Lowest load surface of a serving robot, and lid over its electronics. X forward from the drive axle, Z from the floor.

It takes 10 kg of crockery, with 280 mm plates lying flat, and lets no spill through. A technician lifts it out rearward without tools.

Below: two bearers across the robot at x -142 and 22, each 26 x 246 mm, tops at z 307.6.

Outside, it continues its neighbours' shape. Half widths are 216 at z 333, 202 at 370, 152 at 460 and 112 at 560; the rear end is at x -254 at z 333 and -233 at 370. The white covers' edge runs level at z 333 to x 50, then rises with a radius of 183 until nearly upright. The level part carries a sponge seal, 1.3 mm thick, with a lip that stands 6 mm up inside the deck's edge.

In front stand two column tubes, rear faces at x 183. The column's rear cover starts at z 556.8.

300 a year.

No spill may pass, so the deck is one skin without a hole: 3 mm black ABS, thermoformed upright.

The well's floor is at z 313, and its outline measures 362 x 346 mm with a 16 mm radius at the foot of the wall. A 280 mm plate lies flat in it. Below the rim at 364 it is 51 mm deep and holds over 5 litres. The walls open by 5 degrees, which lets the skin off the tool.

The floor's underside is 2.5 mm above the bearers. That is the room for hook-and-loop pads, which hold the deck without screws. Six of them share 10 kg: about 22 N on each of the front three and 10 N on each of the rear three.

In front the well's wall runs up into a sweep with a radius of 190 mm, which reaches x 180. Its back just meets the tubes, and it ends at z 556 under the column's cover. This sweep has no corner to trap food. The outer edge follows the white covers with a 0.8 mm seam. Along the level part the deck squeezes the seal from 1.3 to 0.8 mm, which keeps out what runs over the rim. Where the seam rises in front it has no seal: a splash that gets in there runs down inside the white cover, clear of the openings over the electronics.

CAD program (build123d, mm):

```python
"""Deck. Its well has no hole, and keeps what is spilt. It is the lid of the electronics bay."""

import functools
import math
from bisect import bisect
from itertools import accumulate
from build123d import *

SHEET = 2.66
PLATE = 4.76
WALL = 3
SEAM = 0.8
SLOT_Z1 = 270
FOOT_Z = SLOT_Z1 + SHEET
RAIL_Z = FOOT_Z + PLATE
BELT_Z, RIM_Z, WAIST_Z, NECK_Z = 333, 364, 556, 1040
WELL = (-210, 152, 173, -50, 80, 118, 900, 400, 900)
TOWER = [
    (250, -265, -40, 270, 226, 4.3, 3.6, 5.1, 4.9),
    (296, -262, -38, 270, 223, 4.2, 3.6, 5.0, 4.8),
    (333, -254, -25, 270, 216, 3.9, 3.5, 4.6, 4.6),
    (370, -233, 5, 270, 202, 3.7, 3.4, 4.3, 4.4),
    (410, -185, 60, 270, 181, 3.5, 3.3, 3.6, 3.6),
    (460, -95, 140, 270, 152, 3.0, 3.1, 2.8, 2.8),
    (510, 0, 208, 270, 128, 2.4, 2.8, 2.3, 2.3),
    (560, 85, 234, 270, 112, 2.1, 2.5, 2.1, 2.1),
    (660, 148, 237, 270, 97, 2.1, 2.5, 2.1, 2.3),
    (770, 158, 239, 268, 93, 2.1, 2.5, 2.1, 2.6),
    (870, 160, 233, 260, 101, 2.1, 3.0, 2.1, 2.8),
    (960, 163, 220, 245, 117, 2.1, 4.4, 2.1, 3.4),
    (1060, 160, 194, 214, 139, 2.0, 9.0, 2.1, 4.6),
]
TOWER_STEP = 27
PATH_X = -310
SPLIT_X = 50
BACK_X, SCOOP_R, EDGE_R = 180, 190, 10  # back of the column, the sweep from the deck rim up into it, and their edge
SEAM_PATH = [(None, SPLIT_X - PATH_X), (183, 88), (None, 200), (1100, 22)]  # white meets black
SCOOP_PATH = [(None, BACK_X - SCOOP_R - PATH_X), (SCOOP_R, 90), (None, 600)]
RAIL = (0.75 * IN, IN)
DECK_PAD = (25, 50, 2.5)
DECK_Z = RAIL_Z + RAIL[1] + PLATE + DECK_PAD[2] + WALL


def tower_row(z):
    """The tower's sizes at a height, on curves through its rows that never overshoot them."""
    rates = [[(v - u) / (b[0] - a[0]) for u, v in zip(a, b)] for a, b in zip(TOWER, TOWER[1:])]
    slopes = [rates[0], *([2 * p * q / (p + q) if p * q > 0 else 0 for p, q in zip(a, b)] for a, b in zip(rates, rates[1:])), rates[-1]]
    k = min(max(bisect([row[0] for row in TOWER], z) - 1, 0), len(TOWER) - 2)
    h = TOWER[k + 1][0] - TOWER[k][0]
    t = (z - TOWER[k][0]) / h
    return [(1 + 2 * t) * (1 - t) ** 2 * a + t * (1 - t) ** 2 * h * p + t * t * (3 - 2 * t) * b + t * t * (t - 1) * h * q
            for a, b, p, q in zip(TOWER[k], TOWER[k + 1], slopes[k], slopes[k + 1])]


def fullness(row, x, y):
    """1 on the outline of a row, less inside it."""
    _, rear, mid, front, half, *powers = row
    depth, along, across = (front - mid, *powers[:2]) if x > mid else (mid - rear, *powers[2:])
    return abs((x - mid) / depth) ** along + abs(y / half) ** across


def tower_points(z, inset, count, first=0, last=180):
    """Evenly spaced points on the left of the tower, inset from its skin: 0 is the rear, 90 the widest line, 180 the front."""
    row, below, above = tower_row(z), tower_row(z - 0.5), tower_row(z + 0.5)
    _, rear, mid, front, half, *powers = row
    fine, points = [], []
    for k in range(801):
        turn = math.radians(first + (last - first) * k / 800)
        depth, along, across = (rear - mid, *powers[2:]) if math.cos(turn) > 0 else (front - mid, *powers[:2])
        fine.append((mid + depth * abs(math.cos(turn)) ** (2 / along), half * round(abs(math.sin(turn)), 9) ** (2 / across)))
    run = [0, *accumulate(math.dist(a, b) for a, b in zip(fine, fine[1:]))]
    for k in range(count + 1):
        s = run[-1] * k / count
        i = min(bisect(run, s), 800) - 1
        x, y = (u + (v - u) * (s - run[i]) / (run[i + 1] - run[i]) for u, v in zip(fine[i], fine[i + 1]))
        out = Vector(fullness(row, x + 0.5, y) - fullness(row, x - 0.5, y), fullness(row, x, y + 0.5) - fullness(row, x, y - 0.5))
        slope = (fullness(above, x, y) - fullness(below, x, y)) / out.length
        points.append(Vector(x, y, z) - out.normalized() * inset * math.hypot(1, slope))
    return points


def tower_ring(z, inset):
    left = tower_points(z, inset, 28)
    ring = left + [Vector(p.X, -p.Y, z) for p in left[-2:0:-1]]
    return Wire(Edge.make_spline(ring, periodic=True, parameters=list(range(len(ring) + 1))))


@functools.cache
def tower(inset):
    """The one flowing body of which front cover, rear band, deck rim and column back are cut."""
    return Solid.make_loft([tower_ring(z, inset) for z in range(TOWER[0][0], TOWER[-1][0] + 1, TOWER_STEP)])


def side_path(z, steps, shift=0.0):
    """Tangent lines and arcs in XZ that start level at height z; shift moves them up and back."""
    way = lambda angle: Vector(math.cos(math.radians(angle)), 0, math.sin(math.radians(angle)))
    point, heading, edges = Vector(PATH_X, 0, z + shift), 0, []
    for radius, amount in steps:
        if radius is None:
            edges.append(Edge.make_line(point, point + way(heading) * amount))
        else:
            r = math.copysign(radius, amount) - shift
            centre = point + way(heading + 90) * r
            edges.append(Edge.make_three_point_arc(point, *(centre + way(heading - 90 + amount * f) * r for f in (0.5, 1))))
            heading += amount
        point = edges[-1] @ 1
    return edges


def above(z, steps, shift=0.0, top=1200):
    """All that lies above and behind a side path, right across the robot."""
    edges = side_path(z, steps, shift)
    a, b = edges[0] @ 0, edges[-1] @ 1
    lid = Wire.make_polygon([b, (b.X, 0, top), (a.X, 0, top), a], close=False)
    return Solid.extrude(Pos(0, -300, 0) * Face(Wire([*edges, *lid.edges()])), (0, 600, 0))


def zone(x0=-400, x1=400, y0=-400, y1=400, z0=-400, z1=1400):
    return Solid.make_box(x1 - x0, y1 - y0, z1 - z0, Plane((x0, y0, z0)))


def plan_arcs(plan):
    """Centre, radius and the outward directions at both ends of each arc of a plan, anticlockwise."""
    rear, front, half, mid, r_rear, r_front, bow_rear, bow_front, bow_side = plan
    side, centres, radii = Vector(mid, half - bow_side), [], []
    for end, r, bow, way in ((front, r_front, bow_front, 1), (rear, r_rear, bow_rear, -1)):
        centre = Vector(end - way * bow, 0)
        gap, toward = (side - centre).length, (side - centre).normalized()
        along = ((bow - r) ** 2 - (bow_side - r) ** 2 + gap ** 2) / (2 * gap)
        corner = centre + toward * along + Vector(-toward.Y, toward.X) * way * math.sqrt((bow - r) ** 2 - along ** 2)
        centres += [Vector(corner.X, -way * corner.Y), centre, Vector(corner.X, way * corner.Y), Vector(mid, way * side.Y)]
        radii += [r, bow, r, bow_side]
    meets = [(centres[k] - centres[k - 1]).normalized() * (-1) ** k for k in range(8)]
    return list(zip(centres, radii, meets, meets[1:] + meets[:1]))


def bowed(plan, inset=0.0, z=0.0):
    return Face(Wire([Edge.make_three_point_arc(*(centre + Vector(0, 0, z) + n * (r - inset) for n in (a, (a + b).normalized(), b)))
                      for centre, r, a, b in plan_arcs(plan)]))


def tub(plan, z_open, inset_open, z_shut, inset_shut, radius):
    """A drafted body on a plan, rounded at its shut end."""
    body = Solid.make_loft([bowed(plan, inset_open, z_open).outer_wire(), bowed(plan, inset_shut, z_shut).outer_wire()], ruled=True)
    return body.fillet(radius, body.edges().group_by(Axis.Z)[-(z_shut > z_open)])


def well(outset):
    return tub(WELL, DECK_Z + 230, -outset - 20, DECK_Z - outset, -outset, 16 + outset)


@functools.cache
def torso(inset):
    """The tower with the room for the trays scooped out and the deck sunk in."""
    with BuildPart() as part:
        add(tower(inset))
        add(above(RIM_Z, SCOOP_PATH, -inset), mode=Mode.SUBTRACT)
        skin = part.faces().filter_by(GeomType.BSPLINE)[0]
        fillet([e for e in skin.edges() if RIM_Z - 5 < min(v.Z for v in e.vertices()) < NECK_Z], EDGE_R - inset)
        add(well(inset), mode=Mode.SUBTRACT)
        fillet([e for e in part.edges(Select.NEW) if min(v.Z for v in e.vertices()) > RIM_Z - 5], 7 - inset)
    return part.part


with BuildPart() as part:
    add(above(BELT_Z, SEAM_PATH, SEAM))
    add(well(10))
    add(zone(z1=WAIST_Z), mode=Mode.INTERSECT)  # the seam to the column back
    add(torso(0), mode=Mode.INTERSECT)
    add(torso(WALL), mode=Mode.SUBTRACT)

result = part.part
```
